- Locks a camera lens in its mount once the focus is set. Datum: the mount's face z = 0, z towards the imager.
- Lens: aluminium barrel, thread M12 x 0.5, 12.5 mm long behind a 14 mm head. In focus the head's rear face is at about z = -8.
- The imager's surface is at z = 9.2. The lens must never reach it, even if it is screwed fully in.
- Tool: a 16 mm socket, let in through a 33 mm hole on the same axis.
- The nut must be loosened and tightened at every new site.
- 200 a year, indoors, inside a sealed housing.

Besides locking, the nut is the lens's stop. With the head against the nut and the nut against the mount, the lens's end stands at 12.5 minus the nut's thickness. A nut under 3.3 mm would let it touch the imager. At 4 mm it stops at z = 8.5, which is 0.7 mm short. That also gives nearly seven turns of the fine thread between the chamfers and leaves 4 mm between nut and head for focusing.

Brass C360 cuts a clean fine thread and doesn't gall on the aluminium barrel. Hexagon bar of 5/8 inch is 15.875 mm across flats and fits the 16 mm socket as it comes, so no flats are milled. The nut is drilled, tapped and parted on the lathe.

The hexagon's corners are bevelled at 30° on both faces, so the socket finds them down the hole. Chamfers of 0.3 mm at both ends start the thread.

CAD program (build123d, mm):

```python
"""Lock nut. Its z = 0 is the face towards the lens's head, which is at z = -4 in the brief; z points to the imager in both."""

import math
from build123d import *

LEAD_IN = 0.3  # the chamfer at both ends of the thread
LENS_THREAD = 12
NUT_AF, NUT_T, NUT_BEVEL = 15.875, 4, 30  # 5/8 inch hexagon bar, for a 16 socket; the nut stops the lens 0.7 short of the imager

flat, reach = NUT_AF / 2, NUT_AF / 2 + NUT_T / 2
drop = (reach - flat) * math.tan(math.radians(NUT_BEVEL))
with BuildPart() as nut:
    with BuildSketch():
        RegularPolygon(flat, 6, major_radius=False)
    extrude(amount=NUT_T)
    with BuildSketch(Plane.XZ):  # the corners' bevels
        Polygon((flat, 0), (reach, 0), (reach, drop), align=None)
        Polygon((flat, NUT_T), (reach, NUT_T - drop), (reach, NUT_T), align=None)
    revolve(axis=Axis.Z, mode=Mode.SUBTRACT)
    Hole(LENS_THREAD / 2)
    chamfer([e for e in nut.edges().filter_by(GeomType.CIRCLE) if abs(e.radius - LENS_THREAD / 2) < 0.01], LEAD_IN)

result = nut.part
```
